A vertical 08B chain raises and lowers a trolley. This part joins the two.

Sideways sizes are from the chain's pin line:
- Chain: two attachment plates, 1.6 thick, reach out sideways to 20.3 and lie flat on the part's rear face. Each has two holes for M4 screws, 13.1 from the pin line. All four holes are evenly spaced at 12.7 in height.
- Link plates: they extend 5.9 from the pin line and overlap the part in depth, so it must not touch them.
- Trolley web: steel, 12 thick, its front edge from 20.5 to 32.5, meeting the same rear face.

The chain pulls up or down with 1,170 N, at most 1,700 N. The screws go in from the rear, with no access for nuts. 300 a year.

With no room for nuts, the part has to carry the threads itself. Six millimetres of S235 gives M4 more than eight turns, and the same steel welds to the web. It is laser-cut, then drilled and tapped.

One edge stays 7 from the pin line, 1.1 clear of the link plates. The other ends at 27.5, 5 short of the web's far side, which makes the plate 20.5 wide and laps it 7 over the web's edge. In height it runs 7 beyond the outer holes, 52 in all.

Those 5 are the place for the long weld. The attachment plates end 0.2 from the web, so no fillet fits on the chain's side, and a plate flush with the web's far side would give it no corner there either. On the bare strip of the web's edge, a 4 fillet runs down the plate's full height, and sees about 40 MPa at 1,700 N.

At 1,700 N each screw carries 425 N directly. The chain's line lies 13.1 beside the screws, and each attachment plate has only its own two, 12.7 apart, to keep it from turning. That adds about 880 N sideways on each: 970 N in all, or 126 MPa on the core. If one plate takes the whole pull, this doubles to about 250 MPa; a class 8.8 screw yields in shear at about 370, so it still holds. The pull acts 27.5 from the weld, so the plate bends with 47 N m. It is loaded on edge over its full 52 height, and sees only 17 MPa.

CAD program (CadQuery, mm):

```python
"""Chain anchor. For two 08B-1 M2 attachment plates.

x runs sideways, with the chain's pin line at -8.54; y is the height above the floor; the rear face is at z = 6.
"""

import math
import cadquery as cq

LIFT_Y = 22
LIFT_Z = 2850
CHAIN_PITCH = 12.7
CHAIN_LINKS = 362
TEETH = 15
CHAIN_R = CHAIN_PITCH / 2 / math.sin(math.pi / TEETH)
CHAIN_SPAN = (CHAIN_LINKS - TEETH) * CHAIN_PITCH / 2
IDLER_Z = LIFT_Z - CHAIN_SPAN
ATTACHMENT_HOLE = (4.3, 13.1)
STRAND_Y = LIFT_Y - CHAIN_R
ANCHOR_T = 6
WEB_Y = (12, 24)
ANCHOR_Y = STRAND_Y + ATTACHMENT_HOLE[1]
ANCHOR_HOLES_Z = [IDLER_Z + (pin + 0.5) * CHAIN_PITCH for pin in range(56, 60)]
ANCHOR_Z = (ANCHOR_HOLES_Z[0] - 7, ANCHOR_HOLES_Z[-1] + 7)

# It ends 5 short of the web's far side, for a 4 fillet on the web's edge
result = (
    cq.Workplane("XY", origin=(STRAND_Y + 7, ANCHOR_Z[0], 0))
    .box(WEB_Y[1] - 5 - (STRAND_Y + 7), ANCHOR_Z[1] - ANCHOR_Z[0], ANCHOR_T, centered=False)
    .edges("|Z")
    .fillet(1)
    .faces(">Z")
    .workplane(origin=(0, 0, 0))
    .pushPoints([(ANCHOR_Y, z) for z in ANCHOR_HOLES_Z])
    .hole(4)  # M4
)
```
